A micro servo carries its type marking on top of a glass-filled nylon case, where it shows once the servo is mounted. The marking is applied by hand as the last step of assembly.

- Place: a flat recess of 5.7 × 9.2 mm, corner radius 1.0 mm, 0.15 mm deep.
- It must lie below the surrounding surface, so that fingers and tools do not catch its edge.
- It must drop in without careful aiming and must not ride up on the recess's edge.
- No mechanical load; −20 to +60 °C, with some grease on the fitter's fingers.
- 100,000 a year.

The edge is what peels first, so the thickness is set from the recess: 0.1 mm in 0.15 mm leaves the surface 0.05 mm below the case. PET film suits this, since it stays flat at that thickness and shrugs off grease and 60 °C. Paper would soak up the grease. The adhesive under the film doesn't hold on grease, and this is the gears' silicone grease, which isopropyl alcohol hardly dissolves. So the fitter wipes the recess with heptane, in nitrile gloves and under an extractor since it is flammable, and changes to clean gloves before peeling off a label.

The outline is 4.9 × 8.4 mm, which leaves 0.4 mm all round. The corners are 0.6 mm in radius, so the gap stays even round them, and there is no sharp corner to lift.

The gap is set by placing by hand without careful aiming: fingers set a small label to about 0.3 mm, so with a gap of only 0.1 mm it could ride up on the recess's edge by 0.2 mm.

Self-adhesive film is kiss-cut with a flexible magnetic die, which holds the outline to about ±0.1 mm and so takes at most 0.05 mm of the gap on each side, which leaves 0.35 mm. A steel-rule die holds only about ±0.25 mm: the label could lose 0.13 mm of its gap on each side, which leaves less than the 0.3 mm that fingers need. The labels stay on their backing strip until the fitter peels them off.

The model, in CadQuery:

```python
"""Label."""

import cadquery as cq

# 0.4 smaller all round than the recess, for placing by hand
LABEL_L = 4.9
LABEL_W = 8.4
LABEL_R = 0.6
LABEL_T = 0.1

result = (
    cq.Workplane("XY")
    .rect(LABEL_L, LABEL_W)
    .extrude(LABEL_T)
    .edges("|Z")
    .fillet(LABEL_R)
)
```
